A lifting fork picks up our furnace wafer boat by a member at each end. Please design that member; we need 600 a year.

The fork's tine is round, 6 mm in diameter, level, and enters along the member from either side. Datum: the point midway between the boat's two upper rods, directly below the tine's line.

- The rods are 8 mm fused quartz, square to the tine. Their centres are 58.2 mm either side of the datum, at its height, and they end 4 mm outboard of the tine's line.
- The end band, also quartz, has two tips 3 mm thick, centred 66 mm either side and 3 mm up. Their end faces point upward, leaning 21° outward. The band's edge is 1 mm outboard of the tine's line.

The member joins to both rods and both tips. It lifts 3 N, wherever the tine happens to bear. It goes through the furnace at 1,100 °C and is dipped in acid, so it must drain.

A straight tube guides the tine from either side and drains at both ends. Fused quartz matches the rods and band, so it can be flame-welded to them.

The 7 mm bore gives a 6 mm tine 0.5 mm all round. With a 1 mm wall the outside is 9 mm. If the tine bears only at mid-length, the moment is 3 × 116/4 = 87 N·mm, and 45 mm³ of section keeps the stress at 1.9 MPa. A length of 140 mm covers both band tips.

The tube's centre sits 9 mm above the rods' centres, which leaves a 0.5 mm root gap. Weld saddles 6.5 mm across fill it and blend into the tube with 1 mm fillets. Smaller tacks, 2.6 mm at the foot and flared toward the tube, stand square on the band tips, 1.5 mm inboard to keep in from the band's edge.

It is cut from drawn stock and welded on a mandrel that keeps the bore round. The rims are fire-polished to 0.4 mm.

The model, in build123d:

```python
"""Pickup tube. Along y, its welds below; the middle of the boat lies toward -x.
The origin is the tube's centre, 9 mm above the brief's datum."""

from math import cos, radians, sin
from build123d import *

WAFER_D = 125
FLOOR_PLAY = 2.5  # on the diameter: the largest wafer clears the slot floors in the upper rods when hot
SLOT_DEPTH = 3
FLOOR_R = (WAFER_D + FLOOR_PLAY) / 2
ROD_D = 8
UPPER_ANGLE = 64
ROOT_Z = ROD_D / 2 - SLOT_DEPTH
ROD_CIRCLE_R = FLOOR_R + ROOT_Z
UPPER_Y = ROD_CIRCLE_R * sin(radians(UPPER_ANGLE))
WELD_NECK, WELD_FILLET = 0.5, 1
SADDLE_D = 6.5  # tube to upper rod
TACK_D, TACK_L, TACK_FLARE, TACK_INSET = 2.6, 4, 10, 1.5  # tube to band tip
BAND_T = 3
TIP_ANGLE = 69
BAND_INNER_R = ROD_CIRCLE_R + ROD_D / 2 + WELD_NECK
BAND_R = BAND_INNER_R + BAND_T / 2
AXIS_Z = BAND_INNER_R + BAND_T
TIP_Y = BAND_R * sin(radians(TIP_ANGLE))
TIP_Z = AXIS_Z - BAND_R * cos(radians(TIP_ANGLE))
TUBE_D, TUBE_WALL, TUBE_L, RIM_R = 9, 1, 140, 0.4
SADDLE_DROP = TUBE_D / 2 + WELD_NECK + ROD_D / 2
TUBE_Z = AXIS_Z - ROD_CIRCLE_R * cos(radians(UPPER_ANGLE)) + SADDLE_DROP

with BuildPart() as tube:
    with BuildSketch(Plane.XZ):
        Circle(TUBE_D / 2)
    extrude(amount=TUBE_L / 2, both=True)

    # Weld saddles on the upper rods
    with BuildSketch():
        with Locations((0, -UPPER_Y), (0, UPPER_Y)):
            Circle(SADDLE_D / 2)
    extrude(amount=-SADDLE_DROP)
    fillet(tube.edges(Select.NEW), WELD_FILLET)
    with Locations((0, -UPPER_Y, -SADDLE_DROP), (0, UPPER_Y, -SADDLE_DROP)):
        Cylinder(ROD_D / 2, TUBE_D, rotation=(0, 90, 0), mode=Mode.SUBTRACT)

    # Weld tacks, square on the tips of the end band
    tips = [Pos(-TACK_INSET, side * TIP_Y, TIP_Z - TUBE_Z) * Rot(side * (TIP_ANGLE - 90), 0, 0) for side in (-1, 1)]
    with BuildSketch(*tips):
        Circle(TACK_D / 2)
    extrude(amount=TACK_L, taper=-TACK_FLARE)

    # Bore and fire-polished rims
    with BuildSketch(Plane.XZ):
        Circle(TUBE_D / 2 - TUBE_WALL)
    extrude(amount=TUBE_L / 2, both=True, mode=Mode.SUBTRACT)
    fillet(tube.faces().filter_by(Axis.Y).edges(), RIM_R)

result = tube.part
```
